This part closes the lower end of a 6 bar air cylinder and stops its piston. Heights run up from the gripper's mounting face. The seat is a 52 mm bore that ends at a step at 9.0 mm; a snap ring with an inside diameter of 48.9 mm supports the part from below at 4.5 mm. An adapter's spigot fills the bore up to 2 mm. The piston lands at 8.9 mm with 1,086 N, and its hub, 18 mm across, reaches 3.6 mm lower. Air pushes down with 1,274 N, sealed by a 49 x 1.5 O-ring. Fitters must be able to pull the part out with simple tools when seals are changed. Yearly need: 1,000.

Between ring and step there is room for a plate 4.4 mm thick with 0.1 mm of end play. It is turned from 6061-T6 bar and anodised.

The hub needs a recess, 20 mm across and 3.9 mm deep, which would leave only 0.5 mm of floor. A boss 37 mm across, 2 mm high, fits inside the snap ring and brings the floor to 2.5 mm. It ends at 2.5 mm from the mounting face, clear of the spigot. Even if the whole plate were that thin, the air would bend it to only 1.24 × 0.6 × 24.45² / 2.5² = 71 MPa, and the landed piston to 6 × 1.34 × 1,086 / (4π × 2.5²) = 111 MPa, both well below yield.

The O-ring's groove, 49.7 mm at its root, squeezes the cord by 23%, which suits a seal that doesn't move. For removal there is an M3 thread in the boss, 15 mm off centre. It is blind, with about 1 mm of metal above the drill's point, so it cannot leak.

The part in FreeCAD (millimetres):

```python
"""Cap."""

from math import radians, tan

import FreeCAD as App
import Part
from FreeCAD import Vector

BREAK = 0.3  # broken edges
DRILL_POINT = 140
M3 = (3, 0.5, 2.5)
TAP_ROOM = 1.75  # pitches of drilled hole under a blind thread
SPIGOT_D = 52  # H9: centres the gripper on its adapter, and seats the cap
CAP_T = 4.4
CAP_SEAL = (49, 1.5, 49.7, 2.1)
ROOM = 0.3  # between faces that pass and don't touch
HUB_H = 3.6
CAP_D = SPIGOT_D - 0.08
CAP_RECESS_D, CAP_RECESS_DEPTH = 20, HUB_H + ROOM
CAP_BOSS_D, CAP_BOSS_H = 37, 2  # it leaves 2.5 mm free for the adapter's spigot
CAP_SEAL_Z = 2.1
PULLER_R, PULLER_THREAD = 15, 4  # blind M3: a screw in it draws the cap for a seal change


def point(d):
    """The length of a drill's point."""
    return d / 2 / tan(radians(DRILL_POINT / 2))


def drilled(thread, depth):
    """How deep the tap drill's full diameter goes for a blind thread."""
    return depth + TAP_ROOM * thread[1]


def turned(outline):
    """A solid of revolution about z from an outline of (radius, z)."""
    points = [Vector(r, 0, z) for r, z in outline]
    face = Part.Face(Part.makePolygon(points + points[:1]))
    return face.revolve(Vector(0, 0, 0), Vector(0, 0, 1), 360)


def tapped_hole(thread, depth, sink_d):
    """A countersunk blind thread from z = 0 down."""
    r, core, end = thread[0] / 2, thread[2] / 2, drilled(thread, depth)
    return turned([(0, 0), (0, -end - point(thread[2])), (core, -end), (core, -depth), (r, -depth), (r, r - sink_d / 2), (sink_d / 2, 0)])


def seal_groove(seal, z):
    """The room of an O-ring's groove round an outside diameter."""
    root, half = seal[2] / 2, seal[3] / 2
    return turned([(root, z - half), (root + seal[1], z - half), (root + seal[1], z + half), (root, z + half)])


# Bottom cap, recessed for the piston's hub, with the puller thread in its boss. z = 0 lies on the ring
cap_r, recess_r, boss_r = CAP_D / 2, CAP_RECESS_D / 2, CAP_BOSS_D / 2
cap = turned([
    (0, -CAP_BOSS_H),
    (boss_r - BREAK, -CAP_BOSS_H),
    (boss_r, -CAP_BOSS_H + BREAK),
    (boss_r, 0),
    (cap_r - BREAK, 0),
    (cap_r, BREAK),
    (cap_r, CAP_T - BREAK),
    (cap_r - BREAK, CAP_T),
    (recess_r + BREAK, CAP_T),
    (recess_r, CAP_T - BREAK),
    (recess_r, CAP_T - CAP_RECESS_DEPTH),
    (0, CAP_T - CAP_RECESS_DEPTH),
])
cap = cap.cut(seal_groove(CAP_SEAL, CAP_SEAL_Z))
puller = tapped_hole(M3, PULLER_THREAD, M3[0] + BREAK)
puller.Placement = App.Placement(Vector(PULLER_R, 0, -CAP_BOSS_H), App.Rotation(Vector(1, 0, 0), 180))
cap = cap.cut(puller)

result = cap
Part.show(result)
```
